- Ties together the two side plates of a rover's forearm, between elbow and wrist.
- The plates are 4 mm thick, and their inner faces are 88 mm apart. Each has a 5.5 mm hole at every spacer's place, for an M5 screw from outside.
- Two are used side by side, 28 mm apart along the arm; two a year.
- A cable bundle 14 mm thick crosses one of them and is tied to it, so no sharp edges.
- A 5 kg load held 50 mm off the arm's middle twists the plates: 2.5 N m, or about 28 N across the spacer.
- Every gram here is carried by the shoulder's drive.

Strength hardly matters: 28 N at 44 mm bends a 12 mm bar with about 7 MPa. What sets the diameter is the M5 thread in each end. At 12 mm it keeps a wall of 3.5 mm, and the end face still has a broad ring to press on the plate round its 5.5 mm hole.

I use 6061 bright bar at its stock diameter, so only the ends are worked: faced to 88 mm, chamfered and tapped 11 mm deep. The length between the faces sets the gap between the plates. Solid aluminium weighs about 26 g; steel would be nearly three times that. The plain round surface suits the cable tie and doesn't chafe the leads.

CAD program (build123d, mm):

```python
"""Forearm spacer."""

from math import radians, tan
from build123d import *

PITCH = {3: 0.5, 4: 0.7, 5: 0.8, 6: 1.0}
LEAD_IN = 0.4
FORE_IN = 44
SPACER_D = 12
UP, DOWN = Vector(0, 0, 1), Vector(0, 0, -1)
ON_BASE = (Align.CENTER, Align.CENTER, Align.MIN)


def outline(*corners):
    """A sketch through corners (x, y) or (x, y, radius)."""
    with BuildSketch(mode=Mode.PRIVATE) as sketch:
        Polygon(*[corner[:2] for corner in corners], align=None)
        for x, y, *radius in corners:
            if radius:
                fillet(sketch.vertices().sort_by_distance((x, y, 0))[0], radius[0])
    return sketch.sketch


def turned(outside, inside=None, lead=LEAD_IN):
    """Half section of a turned piece from steps [z, d, z, d, ..., z], with its sharp edges chamfered; a pair of diameters is a taper."""
    def run(steps):
        points = [(end / 2, z) for k, d in enumerate(steps[1::2]) for end, z in zip(d if isinstance(d, tuple) else (d, d), steps[2 * k::2])]
        return list(dict.fromkeys(points))
    ring = [Vector(*p) for p in run(outside) + run(inside or [outside[0], 0, outside[-1]])[::-1]]
    corners = []
    for before, here, after in zip(ring[-1:] + ring, ring, ring[1:] + ring[:1]):
        a, b = here - before, after - here
        if lead and here.X > 0 and a.cross(b).Z > 0 and abs(a.dot(b)) < 1e-6 and min(a.length, b.length) > 2.4 * lead:
            corners += [here - a.normalized() * lead, here + b.normalized() * lead]
        else:
            corners.append(here)
    return Plane.XZ * outline(*[(p.X, p.Y) for p in corners])


def holes(d, spots, depth, way=DOWN):
    with Locations(*[Plane(spot, z_dir=way) for spot in spots]):
        Cylinder(d / 2, depth, align=ON_BASE, mode=Mode.SUBTRACT)


def blind_taps(m, spots, depth, way=DOWN):
    """Blind threads, with the core hole three pitches deeper and the drill's point."""
    core, floor = m - PITCH[m], depth + 3 * PITCH[m]
    holes(m, spots, depth, way)
    holes(core, spots, floor, way)
    with Locations(*[Plane(Vector(spot) + way * floor, z_dir=way) for spot in spots]):
        Cone(core / 2, 0, core / 2 / tan(radians(59)), align=ON_BASE, mode=Mode.SUBTRACT)


def tap_both_ends(m, half, depth):
    blind_taps(m, [(0, 0, half)], depth)
    blind_taps(m, [(0, 0, -half)], depth, UP)


half = FORE_IN

with BuildPart() as spacer:
    revolve(turned([-half, SPACER_D, half]), Axis.Z)
    tap_both_ends(5, half, 11)

result = spacer.part
```
